- Still half of a rotary union that passes two air lines at 6 bar to a robot's turning tool.
- Heights are from the top of the circuit board below it. A socket on that board, 2.4 mm high, reaches to 11.9 mm from the axis.
- A polished spindle, 12 mm in diameter, turns inside at up to 270°/s. It is carried elsewhere and ends at 14.7 mm. Its collar, 14.5 mm in diameter, ends at 0.5 mm.
- The spindle's two air channels are centred at 5.3 and 10.1 mm, each 3 mm wide at the surface.
- Both air tubes arrive from one side, at 90°, on M3 nipples with 4.5 mm hexagons.
- A bracket, 1.5 mm thick, holds the body still. Its underside is at 15 mm; it has a 15.4 mm hole in the middle and two 2.4 mm holes on a 20.6 mm circle, at 15° and 195°.
- A slip ring capsule, 8 mm in diameter, stands on the axis from 12.1 to 24.1 mm and must be kept from turning.
- 150 a year.

Two channels need three seals: one between them and one at each end. O-rings of 12 × 1.5 mm sit in grooves at 2.9, 7.7 and 12.5 mm, so that they press beside the channels and not on their edges. The grooves are 14.6 mm across, which leaves 1.3 mm for the cord, a squeeze of 0.2 mm. The bore is 12.2 mm, which leaves 0.1 mm all round, so only the seals touch the spindle once they have centred the body. The bracket's holes give 0.2 mm of play for this, and its screws are tightened only afterwards.

The ports open in a flat 12 mm from the axis. One above the other they would be 4.8 mm apart, less than a nipple's 5.2 mm across corners. Set 3.3 mm to either side, they are 8.2 mm apart.

A boss of 15 mm passes through the bracket and holds the capsule in an 8.1 mm bore, with an M2 set screw. Two M2 threads take the bracket.

Bore, grooves and boss are round about one axis, so the body is turned from 6061 bar, then milled at flat, ports and top.

The model, in FreeCAD:

```python
"""Union body. z = 0 is the joint module's output face, 83.9 mm below the top of the circuit board."""

import math
import FreeCAD as App
import Part
from FreeCAD import Vector

BOARD_TOP = 83.9


def circle(diameter, count, first=0):
    return [(diameter / 2 * math.cos(a), diameter / 2 * math.sin(a)) for a in (math.radians(first + 360 * k / count) for k in range(count))]


Y = Vector(0, 1, 0)
Z = Vector(0, 0, 1)


def broken(corners):
    """A turned outline's points (d, z); a third number chamfers that corner."""
    points = []
    for k, (d, z, *size) in enumerate(corners):
        for near in (corners[k - 1], corners[(k + 1) % len(corners)]) if size else ():
            share = size[0] / math.hypot((near[0] - d) / 2, near[1] - z)
            points.append((d + (near[0] - d) * share, z + (near[1] - z) * share))
        points += [] if size else [(d, z)]
    return points


def half_section(corners):
    points = [Vector(d / 2, 0, z) for d, z in broken(corners)]
    return Part.Face(Part.makePolygon(points + points[:1]))


def pins(spots, d, low, high):
    return [Part.makeCylinder(d / 2, high - low, Vector(x, y, low)) for x, y in spots]


SPINDLE_D = 12
AIR_WAY_R = 3.3
AIR_PORT = 1.5
NIPPLE_TAPPED = 3.5
NIPPLE_DRILLED = 4.5
UNION_D, UNION_NOSE, UNION_FLAT, UNION_BOSS, UNION_POST, UNION_SCREWS = 27, 17.5, 12, 15, 15, 20.6
UNION_GROOVE = 14.6
UNION_GROOVE_W = 2
UNION_PITCH = 4.8
BRACKET_T = 1.5
SLIP_D = 8
SLIP_SCREW = (2, 3)
UNION_BORE = SPINDLE_D + 0.2  # the output tube carries the spindle, which touches only the three seals
UNION_END_ROOM = 0.5  # at the spindle's end and at its collar: the body stands on the drive board, the spindle on the output tube
UNION_Z, UNION_TOP = BOARD_TOP + 1, BOARD_TOP + UNION_POST
UNION_SEALS = [UNION_Z + 1.9 + k * UNION_PITCH for k in range(3)]
AIR_LEVELS = {-1: UNION_SEALS[0] + UNION_PITCH / 2, 1: UNION_SEALS[1] + UNION_PITCH / 2}  # by the side on which port and passage lie
SPINDLE_TOP = UNION_TOP - 0.3
BRACKET_TURN = 15
UNION_HOLES = circle(UNION_SCREWS, 2, BRACKET_TURN)
UNION_PORTS = [Vector(side * AIR_WAY_R, UNION_FLAT, z) for side, z in AIR_LEVELS.items()]
SLIP_SCREW_Z = UNION_TOP + BRACKET_T + 1.9
UNION_BODY = [(UNION_BORE, UNION_Z, 0.3), (UNION_NOSE, UNION_Z), (UNION_NOSE, UNION_Z + 1.7), (UNION_D, UNION_Z + 1.7, 0.3),
              (UNION_D, UNION_TOP, 0.3), (UNION_BOSS, UNION_TOP), (UNION_BOSS, UNION_TOP + 5.5, 0.3), (SLIP_D + 0.1, UNION_TOP + 5.5),
              (SLIP_D + 0.1, SPINDLE_TOP + UNION_END_ROOM), (UNION_BORE, SPINDLE_TOP + UNION_END_ROOM)]

body = half_section(UNION_BODY).revolve(Vector(0, 0, 0), Z, 360)
for z in UNION_SEALS:
    body = body.cut(Part.makeCylinder(UNION_GROOVE / 2, UNION_GROOVE_W, Vector(0, 0, z - UNION_GROOVE_W / 2)))
body = body.cut(Part.makeBox(2 * UNION_D, UNION_D, 40, Vector(-UNION_D, UNION_FLAT, UNION_Z - 10)))
for d, deep in ((3, NIPPLE_TAPPED), (2.5, NIPPLE_DRILLED), (AIR_PORT, UNION_FLAT - AIR_WAY_R)):
    for port in UNION_PORTS:
        body = body.cut(Part.makeCylinder(d / 2, deep, port, -Y))
body = body.cut(Part.makeCylinder(SLIP_SCREW[0] / 2, UNION_BOSS / 2 + 1, Vector(0, 0, SLIP_SCREW_Z), Y))
for d, deep in ((2, 5.5), (1.6, 7)):
    for pin in pins(UNION_HOLES, d, UNION_TOP - deep, UNION_TOP):
        body = body.cut(pin)

result = body
Part.show(result)
```
